Design the shaft between a gearmotor and one wheel of a skid-turning field robot. Positions run outward from the shaft's inner end.

- Gearbox: hollow shaft, 25 mm bore, from −2 to 80, with an 8 mm keyway.
- Bearings: 25 mm bore, at 84–99 and 150–165.
- Seal: 32 mm lip diameter, at 167–174.
- Wheel hub: starts at 178 and grips a plain 25 mm diameter up to 204.

The hollow shaft, spacers and inner rings must be clamped endwise as one stack, from the inner end.

Peak torque is 120 Nm, in both directions. The wheel's middle is at 187. At the tyre, 200 mm from the axis, allow 1.15 kN radially and 0.8 kN sideways. Wet soil reaches the seal. Eight are needed a year.

Bending peaks at the outer bearing: 1,150 × 29.5 + 800 × 200 = 194 Nm, or 126 MPa on 25 mm. The load reverses as the wheel turns, and the steps at the collar raise it locally, so I use tempered 42CrMo4. The keyway lies inboard of both bearings, where the wheel's load doesn't bend the shaft.

Sharp corners beside the collar would invite a fatigue crack, so both have radii: 0.8 mm at the bearing, whose ring clears 1 mm, and 0.4 mm at the hub, whose bore has a 0.5 mm chamfer. At the hub's corner, 1,150 × 9 + 800 × 200 = 170 Nm gives 111 MPa; the radius raises that about 2.5 times, to 280 MPa, under the 350 MPa or so that machined 42CrMo4 bears in reversal.

A 32 mm collar from 165 to 178 does three jobs: shoulder for the bearings, track for the seal and stop for the hub. Its chamfer leads the seal's lip on. An M10 thread in the inner end pulls the stack against it.

The 50 mm keyway is 4 mm deep. With 3 mm of key in the gearbox over 42 mm of straight length, 120 Nm gives 76 MPa.

The shaft is turned, the keyway milled, and bearing seats and seal track ground. Tempered only, the track would be too soft: about 32 HRC, where a seal in wet soil needs about 55. So it is induction-hardened to 55 HRC, about 1 mm deep, from 167 to 175, before it is ground. The hard band stops short of both corners, because its edge would weaken a radius. The seats are 25.01 mm; both ends are 24.98 mm so gearbox and hub slide on. Zinc protects the rest; the hard track is masked from the plating bath, whose hydrogen could crack it.

CAD program (build123d, mm):

```python
"""Axle."""

from functools import cache
from build123d import *

Y = Vector(0, 1, 0)
Z = Vector(0, 0, 1)
PITCH = {3: 0.5, 4: 0.7, 5: 0.8, 6: 1, 8: 1.25, 10: 1.5, 12: 1.75}
AXLE_D = 25
AXLE_END = 188
AXLE_COLLAR = 32
HUB_BACK = 366
HUB_NOSE = 392
WHEEL_BEARING, WHEEL_BEARING_AT = (25, 52, 15, 33.6), (272, 338)  # 6205: bore, outside, width, inner ring
KEY_W, KEY_H, KEY_L, KEY_DEPTH, KEY_AT = 8, 7, 50, 4, 240  # DIN 6885 A


def pins(points, way, d, length, mode=Mode.ADD):
    add([Solid.make_cylinder(d / 2, length, Plane(p, z_dir=way)) for p in points], mode=mode)


def holes(points, way, d, depth):
    pins(points, way, d, depth, Mode.SUBTRACT)


def tapped_holes(points, way, d, depth):
    """Blind threads, drilled three pitches deeper."""
    core, deep = round(d - PITCH[d] + 0.001, 1), depth + 3 * PITCH[d]
    holes(points, way, d, depth)
    holes(points, way, core, deep)
    add([Solid.make_cone(core / 2, 0, 0.3 * core, Plane(Vector(p) + way * deep, z_dir=way)) for p in points], mode=Mode.SUBTRACT)


def slots(plane, points, size, depth, turn=0):
    with BuildSketch(plane) as outline:
        with Locations(*points):
            SlotOverall(*size, rotation=turn)
    extrude(outline.sketch, depth, dir=plane.z_dir, mode=Mode.SUBTRACT)


def turned(profile, plane=Plane.XY, mode=Mode.ADD):
    """A profile of (radius, height) revolved about the plane's normal."""
    with BuildSketch(Plane(plane.origin, x_dir=plane.x_dir, z_dir=-plane.y_dir)) as half:
        Polygon(*profile, align=None)
    revolve(half.sketch, Axis(plane.origin, plane.z_dir), mode=mode)


AXLE_THREAD, AXLE_SEAT = 24, AXLE_D + 0.01
AXLE_FILLETS = (0.8, 0.4)  # beside the collar, at the bearing and at the hub; they clear the chamfers there


@cache
def make_axle():
    """About its inner end, with z outward. Bearing seats 25 k6, the ends h7.
    The seal's track is induction-hardened to 55 HRC, clear of both fillets.
    The constants for places count from the robot's middle plane, 188 mm further in."""
    slip, seat, collar = AXLE_D / 2 - 0.01, AXLE_SEAT / 2, AXLE_COLLAR / 2
    start, shoulder, back, end = (z - AXLE_END for z in (WHEEL_BEARING_AT[0], WHEEL_BEARING_AT[1] + WHEEL_BEARING[2], HUB_BACK, HUB_NOSE))
    with BuildPart() as part:
        turned([(0, 0), (slip - 1, 0), (slip, 1), (slip, start - 1), (seat, start), (seat, shoulder), (collar - 1, shoulder), (collar, shoulder + 1.5),
                (collar, back), (slip, back), (slip, end - 1), (slip - 1, end), (0, end)])
        for z, r in zip((shoulder, back), AXLE_FILLETS):
            fillet([edge for edge in part.edges().filter_by(GeomType.CIRCLE) if abs(edge.center().Z - z) < 0.01 and edge.radius < collar - 2], r)
        tapped_holes([(0, 0, 0)], Z, 10, AXLE_THREAD)
        slots(Plane((0, AXLE_D / 2 - KEY_DEPTH, KEY_AT - AXLE_END), x_dir=Z, z_dir=Y), [(0, 0)], (KEY_L, KEY_W), KEY_H)
    return part.part


result = make_axle()
```
